Each thruster of our survey boat hangs on an upright tube, 20 mm across, and this part holds that tube to the transom. Two a boat, 400 a year.

Heights are from the propeller's axis, lengths forward from the tube's. The transom leans 3 degrees: its face is 35.6 mm ahead at height 115 and 34.2 mm at height 143. At those heights it has M5 threads 20 mm to each side. The holes must not leak. The propeller pushes forward with 110 N.

A hirer must be able to change the thruster by hand, drawing the tube out downwards. A 10 mm cable leaves the tube's top and ends in a plug far too big for the tube's hole. The tube has a 4.2 mm hole in its aft side at height 142, for the dog point of a star knob; the knob's M6 stud is 13 mm long up to its shoulder. The tube's top is at height 179.

The plug decides the shape. It cannot pass a 20 mm bore, so the barrel has an 11 mm slot down its whole side: once the tube is out below, the cable slips out sideways. The bore, 20.3 mm, still wraps about 295 degrees of the tube.

The knob screws in from aft, through nearly 12 mm of metal, and presses the tube forward into the bore. The back face is 22 mm from the axis. The knob's shoulder comes to 23 mm, so it pushes on the tube and never on the bracket.

The bracket is 46 mm high, from 106 to 152. At its lower edge the thrust makes 110 x 0.106 = 11.7 N m, and the upper screws, 37 mm above that edge, take about 150 N each. The foot is 54 mm wide and cut to the transom's lean, so the tube hangs plumb. Each screw hole has a seat 1.15 mm deep for a 1.5 mm O-ring, a 23% squeeze. The ring stops only what creeps in between foot and transom, so an M5 bonded seal, 10 mm across, goes under each screw's head and shuts the 5.5 mm hole from aft.

Milled 6061, anodised, gives the bore, the slot and the leaning face the accuracy they need.

The part in CadQuery (millimetres):

```python
"""Bracket. Its foot is cut to the transom's rake, so that the strut stands plumb. Once the strut is drawn out below, its cable leaves by the slot,
so that a thruster comes off with its plug on.

The strut is the upright tube. The part's x and y run from its axis, and z from 60 below the propeller's axis; transom_x counts x from 20 ahead of the strut's axis."""

import math
import cadquery as cq

SHEER_Z = 220
HULL_INSET = 13
RAKE = 3


def transom_x(z):
    return HULL_INSET + (SHEER_Z + 5 - z) * math.tan(math.radians(RAKE))


STRUT_X = -20
BRACKET_Z, BRACKET_H, BRACKET_W, BRACKET_FOOT_X, BRACKET_BACK_X, BRACKET_NECK, BARREL_D = 166, 46, 54, 25, -22, 18, 31
CABLE_SLOT = 11  # lets the cable out of the bracket
BRACKET_BORE, BRACKET_BOLTS = 20.3, [(y, z) for z in (175, 203) for y in (20, -20)]
O_RING_D = 10
O_RING_SEAT = 1.15
KNOB_Z = 202
TRANSOM_Z = 188  # height of the point that fixes the transom's plane

TRANSOM = cq.Plane(
    origin=(transom_x(TRANSOM_Z) - STRUT_X, 0, TRANSOM_Z),
    xDir=(0, 1, 0),
    normal=(math.cos(math.radians(RAKE)), 0, math.sin(math.radians(RAKE))),
)


def bracket_blank():
    front = math.ceil(transom_x(BRACKET_Z) - STRUT_X)
    r, neck, foot = BARREL_D / 2, BRACKET_NECK / 2, BRACKET_W / 2
    barrel_x = math.sqrt(r**2 - neck**2)  # where the neck meets the barrel
    return (
        cq.Workplane("XY", origin=(0, 0, BRACKET_Z))
        .moveTo(BRACKET_BACK_X, -neck)
        .lineTo(-barrel_x, -neck)
        .threePointArc((0, -r), (barrel_x, -neck))
        .lineTo(BRACKET_FOOT_X, -neck)
        .lineTo(BRACKET_FOOT_X, -foot)
        .lineTo(front, -foot)
        .lineTo(front, foot)
        .lineTo(BRACKET_FOOT_X, foot)
        .lineTo(BRACKET_FOOT_X, neck)
        .lineTo(barrel_x, neck)
        .threePointArc((0, r), (-barrel_x, neck))
        .lineTo(BRACKET_BACK_X, neck)
        .close()
        .extrude(BRACKET_H)
        .edges("|Z")
        .filter(lambda e: e.Center().x > BRACKET_BACK_X + 1 and abs(e.Center().y) < BRACKET_NECK)
        .fillet(5.5)
        .edges("|Z")
        .filter(
            lambda e: e.Center().x < BRACKET_BACK_X + 1
            or (abs(e.Center().y) > BRACKET_W / 2 - 1 and e.Center().x < BRACKET_FOOT_X + 1)
        )
        .fillet(1.5)
    )


bracket = bracket_blank().cut(cq.Workplane(TRANSOM).rect(200, 200).extrude(50))

bore = cq.Workplane("XY", origin=(0, 0, BRACKET_Z)).circle(BRACKET_BORE / 2).extrude(BRACKET_H)
bracket = (
    bracket.cut(bore)
    .edges("%CIRCLE")
    .filter(lambda e: abs(e.radius() - BRACKET_BORE / 2) < 0.01)
    .chamfer(0.5)
)

cable_slot = cq.Workplane("XY", origin=(0, 0, BRACKET_Z)).box(
    CABLE_SLOT, BARREL_D, BRACKET_H, centered=(True, False, False)
)
bolts = cq.Workplane("YZ", origin=(BRACKET_FOOT_X, 0, 0)).pushPoints(BRACKET_BOLTS).circle(5.5 / 2).extrude(15)
o_rings = (
    cq.Workplane(TRANSOM)
    .workplane(offset=1)
    .pushPoints([(y, (z - TRANSOM_Z) / math.cos(math.radians(RAKE))) for y, z in BRACKET_BOLTS])
    .circle(O_RING_D / 2)
    .extrude(-(O_RING_SEAT + 1))
)
knob = cq.Workplane("YZ", origin=(BRACKET_BACK_X, 0, KNOB_Z)).circle(6 / 2).extrude(-BRACKET_BACK_X)

result = bracket.cut(cable_slot).cut(bolts).cut(o_rings).cut(knob)
```
